Behind the rear bearings of a grinding spindle, the shaft leaves its housing toward the belt pulley. The opening must be closed against grit without touching the shaft.

Levels are outward from the face of a 15 mm mounting plate, along the spindle:

- The plate has a 75 mm bore and six M6 threads right through it, on a 136 mm circle. The housing's 75 mm bearing bore carries on behind it.
- The outer bearing ring ends at −25, and must be free to slide 0.6 mm outward as the spindle warms. The bearings have seals of their own.
- A spacer on the shaft, 54 mm outside, turns at 2,900 rpm through the whole length.
- The pulley begins at 60.
- Within 160 mm of diameter the space up to the pulley is free.
- No axial load in normal running.
- It hangs on a robot's wrist, so weight counts. 300 a year.

A rubbing lip at 2,900 rpm would warm the spindle and wear in the grit, so a long narrow gap keeps the grit off. Dust finer than the gap can still work its way through, and is left to the bearings' own seals. The bore is 54.6 mm, 0.3 mm clear of the spacer all round. The gap is 69 mm long, because the cap reaches both inward and outward from the plate.

Inward, a spigot of 74.96 mm passes through the plate into the bearing bore, which centres the cap on the shaft. It ends at −22.4, which is 2.6 mm from the bearing ring: 0.6 mm for the ring's slide and 2 mm for tolerances. An end at −24.4 would leave nothing for tolerances: 0.2 mm too much on the spigot's length alone would stop the ring after 0.4 mm. By ISO 2768-m the spigot and the plate may each be 0.2 mm off, and the housing and the shaft, 388 and 346 mm long between the faces that place the ring, 0.5 mm each: 1.4 mm in all. Outward, a 70 mm hub runs to 47, which leaves 13 mm to the pulley. Nothing loads it, so a wall of 7.7 mm is enough. The cap weighs 1.1 kg; a hub 120 mm across would add about 0.5 kg.

The flange is 154 mm across and 20 mm thick. Its six M6 heads are sunk 12 mm, so that they don't stand out.

Nothing loads the cap, so it is aluminium 6061-T6, for its weight. All of it but the screw holes is round, and it is turned, then tumbled and painted. The spigot, the flange's seat and the bore are masked: a coat of only 0.05 mm would bring the spigot to 75.06 mm, too big for its 75 mm bore.

The model, in FreeCAD:

```python
"""Rear cap."""

from math import cos, radians, sin
import FreeCAD as App
import Part
from FreeCAD import Vector

CLEAR = {3: 3.4, 4: 4.5, 5: 5.5, 6: 6.6, 8: 9, 10: 11, 12: 13.5, 16: 17.5, 20: 22}  # ISO 273
HEAD = {3: (5.5, 2.5), 4: (7, 3), 5: (8.5, 4), 6: (10, 5), 8: (13, 6), 10: (16, 8), 12: (18, 10), 16: (24, 14)}  # ISO 4762
SLIP = 0.04


def polar(radius, angles, centre=(0, 0)):
    return [(centre[0] + radius * cos(radians(a)), centre[1] + radius * sin(radians(a))) for a in angles]


def ring(diameter, count, start=0, centre=(0, 0)):
    return polar(diameter / 2, [start + 360 * k / count for k in range(count)], centre)


def clear(level, points, size, depth, sunk):
    holes = []
    for u, v in points:
        head = Part.makeCylinder((HEAD[size][0] + 2) / 2, sunk, Vector(u, v, level - sunk))
        shank = Part.makeCylinder(CLEAR[size] / 2, depth - sunk, Vector(u, v, level - depth))
        holes.append(head.fuse(shank))
    return holes


PIVOT_BEARING = (40, 62, 22)
BEARINGS = {"6902": (15, 28, 7), "6003": (17, 35, 10), "6808": (40, 52, 7), "6910": (50, 72, 12), "6012": (60, 95, 18), "6213": (65, 120, 23), "7009": (45, 75, 16),
            "GE40": PIVOT_BEARING}
REAR_CAP_POINTS = ring(136, 6, 0)
HEAD_PLATE = 15


def turned(profile):
    """A profile of (radius, level) revolved about the Z axis."""
    points = [Vector(r, 0, z) for r, z in profile]
    face = Part.Face(Part.makePolygon(points + points[:1]))
    return face.revolve(Vector(0, 0, 0), Vector(0, 0, 1), 360)


FLOAT = 0.6  # the rear bearings slide as the spindle warms
SPARE = 2  # between spigot and bearing ring, for the tolerances of their lengths
CAP_SPIGOT = (BEARINGS["7009"][1] - SLIP) / 2
REAR_CAP_PROFILE = [(27.3, FLOAT + SPARE - HEAD_PLATE - 10), (CAP_SPIGOT - 1, FLOAT + SPARE - HEAD_PLATE - 10), (CAP_SPIGOT, SPARE - HEAD_PLATE - 8), (CAP_SPIGOT, 0), (77, 0), (77, 18), (75, 20), (35, 20), (35, 44), (32, 47), (27.3, 47)]
REAR_CAP_HOLES = clear(20, REAR_CAP_POINTS, 6, 20, 12)

result = turned(REAR_CAP_PROFILE).cut(REAR_CAP_HOLES)
Part.show(result)
```
